- Job: the lever of a hand-squeezed sealant gun. Fingers pull it toward the grip, and a pin above its pivot pushes the feed mechanism forward.
- Datum: the pivot axis, x toward the grip, z up.
- Frame at the pivot: a hub 8.2 mm wide and 13 mm across, on a 7 mm web.
- Drive pin at rest: x 3.5, z 11.5 mm. An 8 mm wide tongue hangs in front of it and must stay free.
- Both pins are rivets: 5.9 mm shank for 13.5 mm under the head, then a 4.4 mm tail, peened 18 mm from the head.
- Open stop: the web's lower edge, a line from (-33, 7.9) to (-3, -9.6).
- Closed stop, after 41.4°: a 7 mm rib on the grip, its front edge from (9, -11) to (36, -122).
- The grip's back is at x 33, z -54; the hand opens 90 mm at most there.
- Loads: 250 N at the fingers, 1,950 N at the pin, 2,200 N at the pivot.
- Building sites; 50,000 a year.

The lever has to straddle the hub and the tongue, so it is a channel, open toward the grip. The grip's rib enters the channel as the trigger closes.

I die-cast it in aluminium A380 and powder-coat it. It parts on the middle plane, and a slide forms the channel, whose sides open by 2° each so that it draws.

At the pivot the cheeks stand 9.4 mm apart, 0.6 mm clear of the hub on each side. A raised pad round both rivets brings the width to the 18 mm they need, so each cheek is 4.3 mm thick. The tail side is loaded most: 1,100 / (4.4 × 4.3) = 58 MPa, against about 160 MPa at yield. The holes are 6 mm on the head side and 4.5 mm on the tail side.

The top of the front wall is cut parallel to the web's edge and forms the open stop. The toe below the channel meets the rib at the other end. It turns forward to keep the little finger on.

The model, in FreeCAD:

```python
"""Trigger."""

from math import cos, radians, sin, tan

import FreeCAD as App
import Part
from FreeCAD import Vector


def sind(angle):
    return sin(radians(angle))


def cosd(angle):
    return cos(radians(angle))


def tand(angle):
    return tan(radians(angle))


DRAFT = 1.5
LEVER = 12
LEVER_ANGLE = 17
TRIGGER_W, TRIGGER_GAP, TRIGGER_LEAN, CHANNEL_DRAFT = 17, 9.4, 26, 2
EYES_W, EYES_D, EYES_SHIFT = 18, 13, 1.3  # raised pad round both rivets
RIVET_HOLE = 6
TAIL_HOLE = 4.5
ARM = Vector(LEVER * sind(LEVER_ANGLE), 0, LEVER * cosd(LEVER_ANGLE))
TRIGGER = [(2.5, 24, 8), (17, 16, 9), (11.5, 0, 15), (-10.5, -19.5, 60), (-32.2, -58, 90), (-37.7, -94, 30), (-60, -112.9, 2), (-64.5, -110.7, 2),
           (-63.4, -108, 2), (-52, -101.5, 14), (-43.5, -54.5, 140), (-30.7, -26.5, 8), (-37, -14.8, 3.5), (-12, -1.5, 33)]
CHANNEL = [(-33, 7.9), (-10.4, -5.3, 0.5), (-33, -16, 2), (-27.4, -26.4, 11), (-40.6, -55.4, 140), (-48.6, -99.5, 2), (-30, -118),
           (60, -150), (130, -30), (0, 45)]


def outline(corners, y, inset=0):
    """A closed wire through corners (x, z) or (x, z, radius). A clockwise, rounded one can be inset."""
    points = [Vector(c[0], y, c[1]) for c in corners]
    normal = Vector(0, -1, 0)
    bends = []
    for i, corner in enumerate(corners):
        at = points[i]
        radius = corner[2] if len(corner) > 2 else 0
        before = (at - points[i - 1]).normalize()
        after = (points[(i + 1) % len(points)] - at).normalize()
        along = (before + after).normalize()
        half_turn = before.getAngle(along)
        reach = radius * tan(half_turn)
        start = at - before * reach + before.cross(normal) * inset
        middle, end = None, start
        if radius:
            middle = at + (after - before).normalize() * (radius / cos(half_turn) - radius) + along.cross(normal) * inset
            end = at + after * reach + after.cross(normal) * inset
        bends.append((start, middle, end))

    edges = []
    for i, (start, middle, end) in enumerate(bends):
        if middle is not None:
            edges.append(Part.Arc(start, middle, end).toShape())
        edges.append(Part.LineSegment(end, bends[(i + 1) % len(bends)][0]).toShape())
    return Part.Wire(edges)


def trigger_outline(y, inset):
    return outline(TRIGGER, y, inset)


def eyes_outline(y, inset):
    radius = EYES_D / 2 - inset
    low = Vector(EYES_SHIFT, y, 0)
    high = low + ARM
    along = Vector(sind(LEVER_ANGLE), 0, cosd(LEVER_ANGLE)) * radius
    across = Vector(cosd(LEVER_ANGLE), 0, -sind(LEVER_ANGLE)) * radius
    return Part.Wire([
        Part.LineSegment(low - across, high - across).toShape(),
        Part.Arc(high - across, high + along, high + across).toShape(),
        Part.LineSegment(high + across, low + across).toShape(),
        Part.Arc(low + across, low - along, low - across).toShape(),
    ])


def slab(shape, width, edge):
    """A side outline, drafted both ways from the die's parting, with rounded edges."""
    parting = shape(0, 0)
    outside = shape(-width / 2, width / 2 * tand(DRAFT))
    half = Part.makeLoft([parting, outside], True, True)
    side = min(half.Faces, key=lambda face: face.CenterOfMass.y)
    half = half.makeFillet(edge, side.Edges)
    return half.fuse(half.mirror(Vector(0, 0, 0), Vector(0, 1, 0)))


def trigger_channel():
    """The hollow back of the trigger and its fork. The top of its front wall is the stop against the frame."""
    profile = Part.Face(outline(CHANNEL, TRIGGER_W)).extrude(Vector(0, -2 * TRIGGER_W, 0))
    gap = [Vector(u, side * (TRIGGER_GAP / 2 + u * tand(CHANNEL_DRAFT)), -150)
           for u, side in ((-40, 1), (-40, -1), (60, -1), (60, 1))]
    wedge = Part.Face(Part.makePolygon(gap + gap[:1])).extrude(Vector(0, 0, 300))
    wedge.rotate(Vector(0, 0, 0), Vector(0, 1, 0), TRIGGER_LEAN)
    channel = profile.common(wedge).removeSplitter()
    sides = sorted(channel.Faces, key=lambda face: face.CenterOfMass.y)
    return channel.makeFillet(1, sides[0].Edges + sides[-1].Edges)


def trigger_casting():
    return (
        slab(trigger_outline, TRIGGER_W, 1.7)
        .fuse(slab(eyes_outline, EYES_W, 0.3))
        .cut(trigger_channel())
    )


result = trigger_casting()
for rivet in (Vector(0, 0, 0), ARM):
    tail_hole = Part.makeCylinder(TAIL_HOLE / 2, TRIGGER_W, rivet, Vector(0, -1, 0))
    rivet_hole = Part.makeCylinder(RIVET_HOLE / 2, TRIGGER_W, rivet, Vector(0, 1, 0))
    result = result.cut(tail_hole).cut(rivet_hole)

result = result.removeSplitter()
Part.show(result)
```
